Eleven lithium cells stand in a row between two metal end plates. As they age they swell and push the plates apart with an estimated 5 kN. Two bands round the row, 46 mm above and below its mid-height, share this load; please design the band.

The plates' outer faces should stay 317 mm apart. Each plate is 150 mm deep, and its vertical outer edges are rounded to 2 mm. Between the plates, an insulating film covers the cells and lies 0.5 mm inside the plates' edges; the band must not cut it.

On each plate the band pushes up against a shoulder 38 mm from mid-height. The battery's mounting seats begin 54.5 mm from mid-height. Beyond each plate's outer face, 2.9 mm is free to the housing. A press can shorten the stack while the band goes on. The battery sits in a sealed outdoor box where moisture may condense. We need 100,000 a year.

The band has to hold half of 5 kN for life in a space 16.5 mm high. Its two long runs carry 1,250 N each. Strip of 16 × 0.8 mm has 12.8 mm², so the stress is 1,250 / 12.8 = 98 MPa, under half the yield strength of annealed 304.

Stainless needs no coating, which bending and welding would damage. I bend the hoop from strip with rolled round edges, because it runs 0.5 mm from the film. The inside corners have the plates' 2 mm radius, so the band lies flat against them. The two ends meet in the middle of one end plate, where a splice can be welded over them within the 2.9 mm of room.

Inside, the hoop measures 316.8 × 150 mm. It is 0.2 mm short because the full load stretches each run by 98 / 193,000 × 317 = 0.16 mm. The swollen stack then still measures about 317 mm. The press gives the room to slip the band on.

CAD program (FreeCAD, mm):

```python
"""Strap. Round-edged strip, whose ends meet under the splice. The hoop goes on while a fixture presses the stack.
Drawn about its own middle: z = 0 lies 46 mm above or below the row's mid-height."""

import FreeCAD as App
import Part
from FreeCAD import Vector

CELLS = 11
CELL_L = 148
CELL_T = 26
CELL_PAD = 1
FILM = 0.5
CELL_PITCH = CELL_T + CELL_PAD
CELL_XS = [(k - CELLS // 2) * CELL_PITCH for k in range(CELLS)]
STRAP_GAP = 0.5
PLATE_X, PLATE_T, PLATE_L = CELL_XS[-1] + CELL_T / 2 + FILM, 10, CELL_L + 2 * (FILM + STRAP_GAP)
STRAP_W = 16
STRAP_T = 0.8
PLATE_R = 2
HOOP_STRETCH = 0.2
HOOP_L = 2 * (PLATE_X + PLATE_T) - HOOP_STRETCH


def hoop(inset=0.0):
    """The solid within the hoop's outline, moved inward by inset."""
    w, h = HOOP_L - 2 * inset, PLATE_L - 2 * inset
    box = Part.makeBox(w, h, STRAP_W, Vector(-w / 2, -h / 2, -STRAP_W / 2))
    corners = [e for e in box.Edges if abs(e.CenterOfMass.z) < 1e-6]
    return box.makeFillet(PLATE_R - inset, corners)


strap = hoop(inset=-STRAP_T).cut(hoop())

result = strap
Part.show(result)
```
